- Spacer between a sliding door and the guide block it runs on; two carry a door of about 81 kg.
- Guide block: top face 58 x 48, four M6 threads at 35 x 35.
- The door's top plate, 6 mm steel, runs 30 above the block and has matching holes. The spacer is fixed to it for good; the screws come from above.
- Load on each: 400 N down, acting 66 in front of the rail's middle.
- Moved by hand, indoors.
- 200 needed a year.

The gap is 30 mm and the load small, so a solid piece of flat bar is the cheapest answer. A 50 x 30 bar of S235 is sawn to 60, drilled and welded under the door's plate.

60 x 50 covers the block's 58 x 48 face with 1 mm to spare all round, so the block is seated fully.

The door hangs in front of the rail and tips the hanger with 400 x 66 = 26 N m. Over screws 35 apart this is 380 N on each of two, which M6 takes easily.

Four holes of 6.6 run straight through. They leave 4 mm of steel at the long sides, enough since the screws only clamp. The seat on the block is masked when the door is powder-coated, so that it stays flat.

The model, in OpenSCAD:

```openscad
// Door hanger. x runs along the rail; z = 0 is the rail's seat, 40 under the block's top face.

$fn = 96;

CABIN_TOP = 2500;
DOOR_Z = [280, 2540];
CLEAR_6 = 6.6;  // ISO 273 medium

RAIL_TOP = 40;
BLOCK_HOLES = [35, 35];
END_TOP = CABIN_TOP - 30;

size = [60, 50];
span = [RAIL_TOP, DOOR_Z[1] - END_TOP];
eps = 0.1;

module grid(pitch) {
    for (u = [-1, 1], v = [-1, 1])
        translate([u * pitch[0] / 2, v * pitch[1] / 2])
            children();
}

module hanger() {
    height = span[1] - span[0];
    translate([0, 0, span[0]])
        difference() {
            translate([-size[0] / 2, -size[1] / 2, 0])
                cube([size[0], size[1], height]);
            grid(BLOCK_HOLES)
                translate([0, 0, -eps])
                    cylinder(d = CLEAR_6, h = height + 2 * eps);
        }
}

hanger();
```
